A small oil pump has an upright crank that drives a level plunger toward -y. Its housing is wanted. Datum: where the two axes cross.

- Lower bearing 6000 (26 x 8 mm), underside at z = -17, with 0.2 mm of end float below.
- A 40 mm roller, 12 wide, circles with a 2 mm throw.
- Motor flange on top at z = 17: 60 mm square, 48 mm spigot, M4 at ±22.
- Foot plate below at z = -19, M4 at ±22.
- Tappet bush, 18 mm outside, from y = -24 to -39.
- Cylinder against y = -45: 35 mm square, M4 at ±12. A 22 mm gland, 6 long, sits half in each part and centres them.
- Loads: 1.9 kN along the plunger, of which the lower bearing takes 1.0. Oil pressure pulls the cylinder off with 4.3 kN and pushes the gland in with 2.4.
- Dry inside. 80 a year.

Bearing, bush and gland must stay in line under a pulsing load, so I mill one block rather than bolt plates together. 7075-T6 gives strong threads at low weight, and 80 a year needs no casting.

The body is 60 mm square, like the flange, and 36 mm high. A 48 mm bore takes the flange's spigot and clears the roller's 44 mm sweep by 2 mm all round. Below it is the 26 mm bearing seat, 8.2 deep for the end float. A 21 mm hole through its floor leaves a ledge under the outer ring.

A nose 35 mm wide carries the cylinder. It has an 18 mm bore for the bush and a 22 mm recess, 3 deep, for half the gland. The cylinder's four screws share 4.3 kN, about 1.1 kN each, in M4 threads 12 mm deep. The nose itself has about 1000 mm² of section, so screws and seats set its size, not stress. Radii of 6.5 mm join it to the body.

CAD program (CadQuery, mm):

```python
"""Crankcase."""

import cadquery as cq

PITCH = {2: 0.4, 3: 0.5, 4: 0.7, 5: 0.8, 6: 1}
CASE_SCREW = 22
CASE_HALF, CASE_NOSE, CASE_BOTTOM, CASE_TOP, CASE_CORNER, NOSE_W, NOSE_ROOT = 30, -45, -19, 17, 5, 35, 6.5
CASE_BORE, CASE_FLOOR, CASE_DRAIN, CASE_TAP = 48, -9, 21, 12
LOW_BEARING = (10, 26, 8)
END_FLOAT = 0.2  # the bearing's outer ring slides in its H7 seat, whose floor stops the crank downward; the crank's upper bearing, in the motor flange, stops it upward
BUSH_D = 18
GLAND_D = 22
GLAND_L = 6
BLOCK_BOLT = 12
CRANK_BOTTOM = CASE_FLOOR - LOW_BEARING[2]
LOW_SEAT = LOW_BEARING[1]
LOW_FLOOR = CRANK_BOTTOM - END_FLOAT
BORE_EDGE = 0.3
BOLT_CIRCLE = [(x, y) for x in (-CASE_SCREW, CASE_SCREW) for y in (-CASE_SCREW, CASE_SCREW)]
BLOCK_BOLTS = [(x, z) for x in (-BLOCK_BOLT, BLOCK_BOLT) for z in (-BLOCK_BOLT, BLOCK_BOLT)]


def pilot_depth(d, depth):
    return depth + 3 * PITCH[d]


def tapped(body, face, points, d, depth):
    """A blind tapped hole at each point of the face."""
    return (
        body.copyWorkplane(face)
        .pushPoints(points)
        .hole(d, depth)
        .pushPoints(points)
        .hole(d - PITCH[d], pilot_depth(d, depth))
    )


top = cq.Workplane("XY", origin=(0, 0, CASE_TOP))
bottom = cq.Workplane("YX", origin=(0, 0, CASE_BOTTOM))
front = cq.Workplane("XZ", origin=(0, CASE_NOSE, 0))
gland_floor = cq.Workplane("XZ", origin=(0, CASE_NOSE + GLAND_L / 2, 0))

nose = (
    cq.Workplane("XY", origin=(0, CASE_NOSE / 2, CASE_BOTTOM))
    .rect(NOSE_W, -CASE_NOSE)
    .extrude(CASE_TOP - CASE_BOTTOM)
)

# the stepped bore, with a lead-in on each proud corner; it ends square at its floor
bore = (
    cq.Workplane("XZ")
    .polyline([
        (0, LOW_FLOOR),
        (LOW_SEAT / 2, LOW_FLOOR),
        (LOW_SEAT / 2, CASE_FLOOR - BORE_EDGE),
        (LOW_SEAT / 2 + BORE_EDGE, CASE_FLOOR),
        (CASE_BORE / 2, CASE_FLOOR),
        (CASE_BORE / 2, CASE_TOP - BORE_EDGE),
        (CASE_BORE / 2 + BORE_EDGE, CASE_TOP),
        (0, CASE_TOP),
    ])
    .close()
    .revolve(360, (0, 0), (0, 1))
)

case = (
    cq.Workplane("XY", origin=(0, 0, CASE_BOTTOM))
    .rect(2 * CASE_HALF, 2 * CASE_HALF)
    .extrude(CASE_TOP - CASE_BOTTOM)
    .edges("|Z")
    .fillet(CASE_CORNER)
    .union(nose)
    .edges("|Z")
    .edges(cq.selectors.BoxSelector(
        (-NOSE_W / 2 - 1, -CASE_HALF - 1, CASE_BOTTOM),
        (NOSE_W / 2 + 1, -CASE_HALF + 1, CASE_TOP),
    ))
    .fillet(NOSE_ROOT)
    .cut(bore)
)
case = case.copyWorkplane(top).pushPoints([(0, 0)]).hole(CASE_DRAIN)
case = tapped(case, top, BOLT_CIRCLE, 4, CASE_TAP)
case = tapped(case, bottom, BOLT_CIRCLE, 4, CASE_TAP)

case = case.copyWorkplane(front).pushPoints([(0, 0)]).hole(GLAND_D, GLAND_L / 2)
case = (
    case.copyWorkplane(gland_floor)
    .pushPoints([(0, 0)])
    .cskHole(BUSH_D, BUSH_D + 0.6, 90, CASE_HALF - GLAND_L / 2)
)
case = tapped(case, front, BLOCK_BOLTS, 4, CASE_TAP)

result = case
```
